The robot's foot wears a shoe in three pieces; this is the middle one, over the instep and sides. All sizes count from the ankle's centre.

It stands on a metal foot plate, whose core lies 84 mm below the centre and whose thinner rim lies 88 mm below. Two 2.9 mm tapping screws come up through the core, 8 mm forward and 25 mm to each side, and end 76 mm below the centre. Two uprights, 19 mm wide, stand on the core's middle and carry the ankle. The front one's front face leans back from 47 mm forward at the plate to 32 mm forward at 24 mm below the centre.

In front it meets the toe cap, along an edge 103 mm forward in the middle that sweeps back to 60 mm forward at 36 mm to the side. The heel cap begins 36 mm behind the centre.

The shin's end pitches ±39° and rolls ±15° above it. That end is 34 mm to each side and 25 mm fore and aft, and dips to 32 mm below the centre. Expect kicks and scuffs. Yearly number: 200.

A closed, curved shell with posts inside suits powder printing: 200 a year would not pay for a mould with slides. PA12 with a 2.4 mm wall is tough enough for kicks and can be painted.

The instep rises to 22 mm below the ankle's centre, but only from about 33 mm forward, ahead of the shin's end and about 0.7 mm clear of the front upright. Behind that the sides stop 47 mm below the centre, 15 mm under the shin's lowest point, so the foot can tilt freely.

Two posts, 9 mm wide and 12 mm high, stand on the foot plate's core and run out into the side walls. The screws bite 8 mm into them. The shell's lower edge ends 0.6 mm above the plate's rim, so the screws pull the posts down and not the thin edge.

The joint to the heel cap leaves 0.3 mm for paint. The cut for the toe cap is set back 0.64 mm fore and aft, which leaves 0.3 mm square to the joint's slanting sides. Set back only 0.3 mm, it would leave 0.14 mm there, and two painted edges can need 0.2 mm. Across the front the gap is the full 0.64 mm. A tongue 2 mm high on the instep is there for looks.

The part in build123d (millimetres):

```python
"""Shoe upper."""

import math
from functools import cache
from types import SimpleNamespace as Sizes
from build123d import *

ANKLE_Z = 100
SOLE_T, FOOT_PLATE_T, FOOT_RIM = 8, 8, 4
FOOT_TOP = SOLE_T + FOOT_PLATE_T - ANKLE_Z
SHOE_SCREWS = {"toe": [(-17, -112), (17, -112)], "upper": [(-25, -8), (25, -8)], "heel": [(-19, 56), (19, 56)]}
WALL = 2.4
SEAM = 0.3
TOE_SEAM = 0.64  # fore and aft; it leaves SEAM square to the toe joint's slanting sides
SHOE_ROWS = [(-91, 44, 35, 22, -138, 60), (-78, 44, 35, 21, -136, 60), (-63, 38, 34, 18, -116, 60), (-50, 27, 30, 15, -88, 60), (-35, 19, 26, 13, -60, 60), (-22, 17, 24, 12, -46, 60)]
TONGUE = Sizes(outline=[(12, -100, 3), (5, -47, 3)], high=2)
TIE = Sizes(d=2.9, length=19, grip=7, pilot=2.3, clear=3.2, head=6.4, boss=10, leg_frame=5)
TOE_LINE, HEEL_Y = [(0, -103), (13, -103, 4), (36, -60), (70, -52)], 36
X = Vector(1, 0, 0)
Z = Vector(0, 0, 1)
CUT = Mode.SUBTRACT
FAR = 400


def outline(points):
    """A flat face through (u, v) corners; a third number rounds that corner."""
    face = Face(Wire.make_polygon([p[:2] for p in points]))
    for u, v, r in (p for p in points if len(p) > 2):
        face = face.fillet_2d(r, [face.vertices().sort_by_distance((u, v, 0))[0]])
    return face if face.normal_at().Z > 0 else -face


def both_ways(points):
    """An outline completed by its mirror image about u = 0."""
    return [*points, *((-p[0], *p[1:]) for p in reversed(points) if p[0])]


def prism(axis, shape, start=-FAR, end=FAR):
    """An outline drawn from the side (X: y, z), the front (Y: x, z) or above (Z: x, y), extruded from start to end."""
    plane = {0: Plane.YZ, 1: Plane.XZ, 2: Plane.XY}[list(axis).index(1)]
    face = outline(shape) if isinstance(shape, list) else shape.face()
    return Solid.extrude((plane * face).translate(axis * start), axis * (end - start))


def rod(d, at, way, length):
    return Solid.make_cylinder(d / 2, length, Plane(at, z_dir=way))


def block(x0, x1, y0, y1, z0, z1):
    return Solid.make_box(x1 - x0, y1 - y0, z1 - z0, Plane((x0, y0, z0)))


def even(rows, step):
    """Rows at even steps, on curves that pass through the given ones and never overshoot them."""
    steps = [math.hypot(b[0] - a[0], max(abs(v - u) for u, v in zip(a[1:], b[1:]))) for a, b in zip(rows, rows[1:])]
    rates = [[(v - u) / h for u, v in zip(a, b)] for a, b, h in zip(rows, rows[1:], steps)]
    slopes = [rates[0], *([2 * p * q / (p + q) if p * q > 0 else 0 for p, q in zip(a, b)] for a, b in zip(rates, rates[1:])), rates[-1]]
    out, count = [], max(round(sum(steps) / step), 8)
    for i in range(count + 1):
        s, k = i * sum(steps) / count, 0
        while k < len(steps) - 1 and s > steps[k]:
            s, k = s - steps[k], k + 1
        t, h = s / steps[k], steps[k]
        out.append([(1 + 2 * t) * (1 - t) ** 2 * a + t * (1 - t) ** 2 * h * p + t * t * (3 - 2 * t) * b + t * t * (t - 1) * h * q for a, b, p, q in zip(rows[k], rows[k + 1], slopes[k], slopes[k + 1])])
    return out


def limb_section(w, front, back, square_front, square_back):
    mid = (front + back) / 2
    return [(w * square_front, front), (w, mid + (front - mid) * square_front), (w, mid + (back - mid) * square_back), (w * square_back, back)]


def shoe_section(ball, heel, toe_w, toe_y, heel_y):
    return [(toe_w * .7, toe_y), (toe_w * 1.25, toe_y * .96), (ball * 1.06, toe_y * .58), (heel, -8), (heel, heel_y * .7), (heel * .55, heel_y)]


def hull(rows, wall=0.0, section=limb_section, half=False, shut=(False, False), step=13):
    """A smooth solid along z, each section a spline inside the polygon that section() gives for x > 0.
    With wall it is the room inside, which runs past an end unless that is shut. half: only the side x > 0."""
    if wall:
        ends = []
        for closed, a, b in ((shut[0], rows[0], rows[1]), (shut[1], rows[-1], rows[-2])):
            t = (wall if closed else -3) / abs(b[0] - a[0])
            ends.append([u + (v - u) * (t if closed or not k else 0) for k, (u, v) in enumerate(zip(a, b))])
        rows = [ends[0], *rows[1:-1], ends[1]]
    rows = even(rows, step)
    rims = [[Vector(*p, row[0]) for p in section(*row[1:])] for row in rows]
    rims = [[Vector(-rim[0].X, rim[0].Y, rim[0].Z), *rim, Vector(-rim[-1].X, rim[-1].Y, rim[-1].Z)] for rim in rims]
    wires = []
    for k, rim in enumerate(rims):
        below, above = rims[max(k - 1, 0)], rims[min(k + 1, len(rims) - 1)]
        sides = []  # each side of the polygon, moved in by the wall where the skin leans
        for i in range(len(rim) - 1):
            inward, rise = Z.cross(rim[i + 1] - rim[i]).normalized(), above[i] + above[i + 1] - below[i] - below[i + 1]
            sides.append((inward, wall * min(math.hypot(1, rise.dot(inward) / rise.Z), 2.4)))
        points = [p + m * a + (n - m * m.dot(n)) * ((b - a * m.dot(n)) / max(1 - m.dot(n) ** 2, .25)) for p, (m, a), (n, b) in zip(rim[1:], sides, sides[1:])]
        edge = -1 if wall and half else 0
        front, back = Vector(edge, points[0].Y, points[0].Z), Vector(edge, points[-1].Y, points[0].Z)
        net = [front, *points, back] if half else [back, *(Vector(-p.X, p.Y, p.Z) for p in reversed(points)), *points, back]
        curve = Edge.make_bspline(net, [0, 0, *range(len(net) - 1), len(net) - 2, len(net) - 2], 2)
        wires.append(Wire([curve, Edge.make_line(back, front)] if half else [curve]))
    return Solid.make_loft(wires)


def slot(a, b, width):
    """A round-ended slot between two centres."""
    a, b = Vector(*a), Vector(*b)
    along = (b - a).normalized() * width / 2
    across = Z.cross(along)
    return Face(Wire([Edge.make_line(a - across, b - across), Edge.make_three_point_arc(b - across, b + along, b + across),
                      Edge.make_line(b + across, a + across), Edge.make_three_point_arc(a + across, a - along, a - across)]))


@cache
def shoe_room():
    return hull(SHOE_ROWS, WALL, shoe_section, shut=(False, True), step=9)


def toe_zone(gap):
    return prism(Z, both_ways([*((x, y + gap, *r) for x, y, *r in TOE_LINE), (70, -200)]))


def shoe_posts(kind, reach):
    return [prism(Z, slot((x, y), (x * reach, y), 9), FOOT_TOP, FOOT_TOP + (60 if kind == "toe" else 12)) for x, y in SHOE_SCREWS[kind]]


def shoe_pilots(kind):
    """The screws' holes, and the room of the foot plate's rim."""
    return [*(rod(TIE.pilot, (*p, FOOT_TOP - 1), Z, 10.5) for p in SHOE_SCREWS[kind]), block(-FAR, FAR, -FAR, FAR, -FAR, SOLE_T + FOOT_RIM + 2 * SEAM - ANKLE_Z)]


with BuildPart() as upper:
    add(hull(SHOE_ROWS, 0, shoe_section, step=9))
    add(hull(SHOE_ROWS, -TONGUE.high, shoe_section, step=9) & prism(Z, both_ways(TONGUE.outline), -FAR, SHOE_ROWS[-1][0] - 1))
    add(shoe_room().cut(*shoe_posts("upper", 2)), mode=CUT)
    add([toe_zone(TOE_SEAM), prism(X, [(-38, 0), (-28, -47, 10), (HEEL_Y, -47), (HEEL_Y, -FAR), (FAR, -FAR), (FAR, 0)])], mode=CUT)
    add(shoe_pilots("upper"), mode=CUT)

result = upper.part
```
